When a robot's upper arm overruns its travel, this part strikes fixed faces on the turret and holds the shoulder drive's peak torque of 1500 N m. It sits on the arm's face, 118 mm from the shoulder axis, in a pocket 6 mm deep with shoulders 34.1 mm apart along the direction of travel and 29 mm of room along the radius, over two M8 threads 16 mm apart in the direction of travel. The faces that it meets lie 25 mm to each side of its middle at the two ends of travel and reach from 2 to 28 mm off the arm's face; a polyurethane buffer 8 mm thick, 20 by 24 mm, is glued to each end. One per robot, 800 a year.

The blow is 1500/0.118 = 12.7 kN, from either side. A plain block of steel C45, milled from flat bar and zinc-plated, takes it.

Its length follows from the contact faces: 2×25 − 2×8 = 34 mm, which also fits the pocket with 0.1 mm of play. So a shoulder takes the thrust, not the screws in shear. The width of 20 mm matches the buffers. The height is 32 mm: 6 in the pocket and 26 outside, enough to back the whole buffer.

The force acts about 17 mm above the shoulder's middle and tries to tip the block: 12.7×17 = 216 N m. Even if the far screw held that alone, 25 mm from the edge, it would see 8.6 kN, or about 236 MPa in an M8. The heads are sunk 10 mm, so they stay below the top face.

The part in CadQuery (millimetres):

```python
"""Shoulder stop. x runs along the travel; z = 0 is the pocket's floor, 6 mm below the arm's face, and z points out of the pocket."""

import cadquery as cq

CLEAR = {3: 3.4, 4: 4.5, 5: 5.5, 6: 6.6, 8: 9, 10: 11, 16: 17.5}
CAP_HEAD = {3: (5.5, 2.5), 4: (7, 3), 5: (8.5, 4), 6: (10, 5), 8: (13, 6), 10: (16, 8)}  # ISO 4762: head, key
STOP_SCREWS = 16
SHOULDER_STOP = (34, 20, 32)

result = (
    cq.Workplane("XY")
    .box(*SHOULDER_STOP, centered=(True, True, False))
    .faces(">Z")
    .workplane(origin=(0, 0, SHOULDER_STOP[2]))
    .rarray(STOP_SCREWS, 1, 2, 1)
    .cboreHole(CLEAR[8], CAP_HEAD[8][0] + 1, 10)
)
```
